Six keystone jacks clip from behind into this holder, which is pushed onto the back of a 1.5 mm steel panel, coated 0.07. Sizes in mm from the middle of its six windows, in the panel's front face; y runs rearward.

- Windows: 15.2 x 23.4, 18.3 pitch. The next holder is 109.8 away.
- A steel tab above and below each window, 11.7 to 13.2 from centre: 10 wide to y 2.4, then 7, then a 12 wide hooked head from y 5.5 to 7.8. Lower heads have only the hook towards the other port of their pair.
- Jacks: nose 14.5 x 16; latching edges 19.4 to 19.6 apart, 1.4 thick, front side at y 8.
- Any port: 30 N rearward, 75 N forward.
- Room: 20 above and below centre, to y 10.5.
- Flush, no rattle, impossible to fit inverted.
- -10 to 60 °C, UL 94 V-0, 160,000 a year.

Springs, seats and latching edges in one piece call for a moulding, here in V-0 ABS. The mould opens along the ports, with a slide above and below for the pockets and the backs of the rails.

The tabs offer hooks, so the holder snaps on. Each snap rail spans two ports, 32.5 mm long and 2 mm thick. Bowing 0.57 mm over the coated hooks, at barbs 4.2 mm either side of its middle, strains it 1.7%, below ABS's yield at 2 to 2.5%; a rail over one port would reach nearly 7% even if bowed at its middle. Two barbs per rail overlap the hooks by 0.5 mm.

The body bears on the back of the sheet, which sets the faces flush. Crush ribs on the end ports, 0.04 mm tight on the bare tabs, stop rattle. Lugs beside the lower tabs hit the upper tabs' outer hooks if the holder is inverted.

Two 1.4 mm bars at y 8 form the latching edges, about 19.5 mm apart after draft. A sloped band above each mouth lets the jack's nose swing in.

The model, in FreeCAD:

```python
"""Jack holder."""

import math

import FreeCAD as App
import Part
from FreeCAD import Vector

SHEET = 1.5
PORT_PITCH = 18.3
WINDOW_W, WINDOW_H, WINDOW_R = 15.2, 23.4, 0.5
GANG, HOLDER_GAP = 6, 0.4  # ports in a holder, and the gap to the next holder
HOLDER_L = GANG * PORT_PITCH - HOLDER_GAP
PLAY = 0.25  # a side in the window, for the powder coat and the scatter of die and mould
FACE_W, FACE_H = WINDOW_W - 2 * PLAY, WINDOW_H - 2 * PLAY
CHAMFER = 0.4  # leads the faces into the windows, and the jacks over the catch bars
DRAFT = 0.5
ROOT_R = 1  # at the ends of the catch bars and snap rails
WALL, CORE_W = 1.5, 1.2  # the dividers' ends, and their hollows
SILL = -10  # the level that the jack lies on
MOUTH_H = 16.7  # takes the keystone face, 14.5 x 16
CATCH_GAP, CATCH_Y, CATCH_T = 19.4, 8, 1.4  # keystone latching edges: apart, behind the face, thick
LINTEL, REAR = SILL + CATCH_GAP, CATCH_Y + CATCH_T
POCKET_Y = 5  # floor and roof end here, ahead of the jack's rib and latch
BAND_T = 1.8  # of the face above the mouth
LEAD_IN_L, LEAD_IN_H = 1.6, 1.2  # lets the jack's nose swing under that band
SLIT_W, SLIT_H, SLIT_Z = 5, 1, 9.8
GROOVE_PITCH, GROOVE_W = 5.5, 0.5
GROOVE_DEPTH = 0.3  # the floor's two cuts are shallow and run out to the rear, as no slide reaches them
RAIL_L, RAIL_Z, RAIL_T = 32.5, 14, 2  # a snap rail bridges each pair of ports, outside its tabs
BODY_H = 2 * (RAIL_Z + RAIL_T)
RELIEF_L, RELIEF_Z = 1.2, 11.2  # a cut across the pair's divider frees the rail
BARB_X, BARB_W = 4.2, 2  # from the middle of the rail, and wide
BITE, LAND = 0.5, 0.3  # a barb's reach over the hook's square burr-side edge, and its crest
RIB_R, RIB_TIP, CRUSH = 0.4, 0.05, 0.04  # crush ribs in the end ports, each tight on its tab by this and the coat
KEY_X, KEY_W, KEY_H, KEY_L = 15, 3.8, 1.5, 2  # lugs that butt on the upper hooks if the holder is upside down


def spread(count, pitch):
    """Places at even steps about 0."""
    return [(n - (count - 1) / 2) * pitch for n in range(count)]


SEATS = spread(GANG, PORT_PITCH)
PAIRS = spread(GANG // 2, 2 * PORT_PITCH)


def across(tool, y, x=0, z=0):
    """The shape, turned so that its Z axis points to the front, and set so far behind the face."""
    return tool.rotated(Vector(0, 0, 0), Vector(1, 0, 0), 90).translated(Vector(x, y, z))


def outline(width, height, radius):
    """A rectangle about the origin with rounded corners, or a slot if the radius is half the height."""
    x, y = width / 2 - radius, height / 2 - radius
    if radius == 0:
        corners = [(x, y), (-x, y), (-x, -y), (x, -y), (x, y)]
        return Part.makePolygon([Vector(a, b, 0) for a, b in corners])
    if y < 1e-6:
        centres = [(x, 0), (-x, 0)]
    else:
        centres = [(x, y), (-x, y), (-x, -y), (x, -y)]
    turn = 360 / len(centres)
    arcs = [
        Part.makeCircle(radius, Vector(a, b, 0), Vector(0, 0, 1), 90 + (n - 1) * turn, 90 + n * turn)
        for n, (a, b) in enumerate(centres)
    ]
    edges = []
    for n, arc in enumerate(arcs):
        edges += [Part.makeLine(arcs[n - 1].Vertexes[-1].Point, arc.Vertexes[0].Point), arc]
    return Part.Wire(edges)


def drafted(width, height, radius, depth, draft):
    """A solid from the outline, so far along Z; a positive draft narrows it."""
    growth = -abs(depth) * math.tan(math.radians(draft))
    near = outline(width, height, radius)
    far = outline(width + 2 * growth, height + 2 * growth, radius + growth if radius else 0)
    return Part.makeLoft([near, far.translated(Vector(0, 0, depth))], True, True)


def copies(tool, places):
    """The same shape at each of the places."""
    return [tool.translated(Vector(x, 0, 0)) for x in places]


def jack_room():
    """The room for a keystone jack: the seat, which widens to the rear, less the band over the mouth."""
    brow = SILL + MOUTH_H
    middle = SILL + CATCH_GAP / 2
    length = REAR - CHAMFER
    growth = length * math.tan(math.radians(DRAFT))
    seat = across(drafted(FACE_W, CATCH_GAP, 0, -length, -DRAFT), 0, z=middle)
    flare = across(
        drafted(FACE_W + 2 * growth, CATCH_GAP + 2 * growth, 0, -CHAMFER, -45), length, z=middle
    )
    profile = [
        (0, brow),
        (BAND_T - LEAD_IN_L, brow),
        (BAND_T, brow + LEAD_IN_H),
        (BAND_T, FACE_H),
        (0, FACE_H),
        (0, brow),
    ]
    band = Part.Face(Part.makePolygon([Vector(-FACE_W, y, z) for y, z in profile])).extrude(
        Vector(2 * FACE_W, 0, 0)
    )
    groove = drafted(GROOVE_W, 2 * GROOVE_DEPTH, 0, -(REAR - SHEET), -DRAFT)
    grooves = [across(groove, SHEET, x, SILL) for x in spread(2, GROOVE_PITCH)]
    return seat.fuse(flare).cut(band).fuse(grooves)


def pockets(level):
    """Room for the latches or ribs of two jacks, from the given level upward, and the relief between them."""
    depth = CATCH_Y - POCKET_Y
    room = drafted(FACE_W, depth, ROOT_R, BODY_H / 2, -DRAFT)
    rooms = [room.translated(Vector(x, POCKET_Y + depth / 2, level)) for x in spread(2, PORT_PITCH)]
    relief = drafted(PORT_PITCH, RELIEF_L, 0, BODY_H / 2, -DRAFT)
    relief = relief.translated(Vector(0, POCKET_Y + RELIEF_L / 2, level))
    core = drafted(CORE_W, depth, 0, BODY_H / 2, -DRAFT)
    core = core.translated(Vector(0, POCKET_Y + depth / 2, level))
    below = Part.makeBox(
        2 * PORT_PITCH, 2 * REAR, 2 * RELIEF_Z, Vector(-PORT_PITCH, -REAR, -RELIEF_Z)
    )
    return relief.fuse(core).cut(below).fuse(rooms)


def barbs():
    """The two barbs under an upper rail, with their ramps to the front."""
    crest, root = WINDOW_H / 2 + SHEET - BITE, RAIL_Z + RAIL_T / 2
    profile = [
        (SHEET, root),
        (SHEET, RAIL_Z),
        (POCKET_Y - LAND, crest),
        (POCKET_Y, crest),
        (POCKET_Y, root),
        (SHEET, root),
    ]
    tooth = Part.Face(Part.makePolygon([Vector(-BARB_W / 2, y, z) for y, z in profile])).extrude(
        Vector(BARB_W, 0, 0)
    )
    return Part.makeCompound(copies(tooth, (BARB_X, -BARB_X)))


room, teeth, upper = jack_room(), barbs(), pockets(LINTEL)
lower = pockets(-SILL).rotated(Vector(0, 0, 0), Vector(0, 1, 0), 180)

# The body bears on the back of the plate, and its rear wall forms the catch bars.
body = across(drafted(HOLDER_L, BODY_H, ROOT_R, CATCH_Y - SHEET, DRAFT), CATCH_Y)
holder = body.fuse(across(drafted(HOLDER_L, BODY_H, ROOT_R, -CATCH_T, DRAFT), CATCH_Y))

# A channel for each pair of tabs; the wall outside it is the snap rail.
channel_h = RAIL_Z - FACE_H / 2
channel = drafted(RAIL_L, channel_h, channel_h / 2, POCKET_Y + ROOT_R, -DRAFT)
holder = holder.cut(
    [across(channel, POCKET_Y + ROOT_R, x, z) for x in PAIRS for z in spread(2, RAIL_Z + FACE_H / 2)]
)

# The dividers are cored out; every other one runs on as a post between two rails.
for first, height in enumerate((FACE_H, BODY_H)):
    places = spread(GANG - 1, PORT_PITCH)[first::2]
    core = drafted(height - 2 * WALL, CORE_W, CORE_W / 2, -(CATCH_Y - SHEET), DRAFT)
    core = core.rotated(Vector(0, 0, 0), Vector(0, 0, 1), 90)
    holder = holder.cut([across(core, SHEET, x) for x in places])

# The faces stand in the windows.
face = drafted(FACE_W, FACE_H, WINDOW_R, POCKET_Y + ROOT_R, DRAFT)
front = max(face.Faces, key=lambda f: f.CenterOfMass.z)
face = face.makeChamfer(CHAMFER, front.Edges)
holder = holder.fuse([across(face, POCKET_Y + ROOT_R, x) for x in SEATS])
holder = holder.fuse(copies(teeth, PAIRS))
holder = holder.fuse(copies(teeth.rotated(Vector(0, 0, 0), Vector(0, 1, 0), 180), PAIRS))

# Crush ribs and keys
rib = Part.makeCone(RIB_R, RIB_TIP, POCKET_Y - SHEET)
ribs = [
    across(rib, POCKET_Y, x, z)
    for x in spread(2, (GANG - 1) * PORT_PITCH)
    for z in spread(2, WINDOW_H + 2 * (CRUSH - RIB_R))
]
keys = [
    Part.makeBox(
        KEY_W,
        KEY_L,
        2 * KEY_H,
        Vector(x + side - KEY_W / 2, POCKET_Y - KEY_L, -FACE_H / 2 - KEY_H),
    )
    for x in PAIRS
    for side in (-KEY_X, KEY_X)
]
holder = holder.fuse(ribs).fuse(keys)

holder = holder.cut(copies(upper, PAIRS)).cut(copies(lower, PAIRS))
holder = holder.cut(copies(room, SEATS))

# The slit, through which a blade reaches the jack's latch
slit = drafted(SLIT_W, SLIT_H, 0, -POCKET_Y, DRAFT)
holder = holder.cut([across(slit, 0, x, SLIT_Z) for x in SEATS])

result = holder.removeSplitter()
Part.show(result)
```
